A steadied camera hangs under a drone's nose on soft mounts. This part is the platform between those mounts and the camera's uppermost motor.

Datum: the motor's vertical axis.
- Above: four 5.5 mm hexagon spacers, tapped M3, on an 80 mm square.
- Below: the motor's case, 42 across, with three M2.5 threads on a circle of 14 mm radius. Their screws go in from above.
- The motor's cable, with its terminals, comes up on the axis and needs 10 mm.

The whole camera unit weighs about 0.4 kg. An instrument box may stand 78 mm behind the axis. Damp air, some spray. 80 a year.

The load is about 4 N, so stiffness for little mass matters more than strength. A flat plate does it. I rout it from 2 mm phenolic laminate, which is light, doesn't corrode and needs no tool of its own at 80 a year.

The plate is 96 mm square with 8 mm corners. That leaves 8 mm of edge outside the spacers' centres, and 30 mm to the instrument box.

Four slots, 50 × 16, lie between the motor and the edges. They take out material that joins nothing. What remains is a centre that carries the motor, a rim 7 mm wide, and four diagonals from the motor to the spacers, which is the way the load goes.

The spacers' holes are 3.4 and the motor's 2.9, plain clearance for M3 and M2.5. A 12 mm hole in the middle lets the cable through.

The model, in build123d:

```python
"""Gimbal plate."""

from build123d import *

CLEAR = {2.5: 2.9, 3: 3.4, 4: 4.5}  # clearance holes
SHEET = 2
DAMPER_AT = 40
GIMBAL_PLATE = 96
GIMBAL_SLOT_R, GIMBAL_SLOT = 33, (50, 16)
PAN_MOTOR = (42, 20, 14)
CUT = Mode.SUBTRACT
QUARTERS = [(1, 1), (-1, 1), (-1, -1), (1, -1)]


def polar(radius, count, first=0):
    return [Rot(0, 0, first + 360 * k / count) * Pos(radius, 0) for k in range(count)]


def square(x, y, z=0):
    return [Pos(a * x, b * y, z) for a, b in QUARTERS]


with BuildPart() as plate:
    with BuildSketch():
        RectangleRounded(GIMBAL_PLATE, GIMBAL_PLATE, 8)
        with Locations(*polar(GIMBAL_SLOT_R, 4)):
            SlotOverall(*GIMBAL_SLOT, rotation=90, mode=CUT)
        with Locations(*square(DAMPER_AT, DAMPER_AT)):
            Circle(CLEAR[3] / 2, mode=CUT)
        with Locations(*polar(PAN_MOTOR[2], 3, -90)):
            Circle(CLEAR[2.5] / 2, mode=CUT)
        Circle(6, mode=CUT)
    extrude(amount=SHEET)

result = plate.part
```
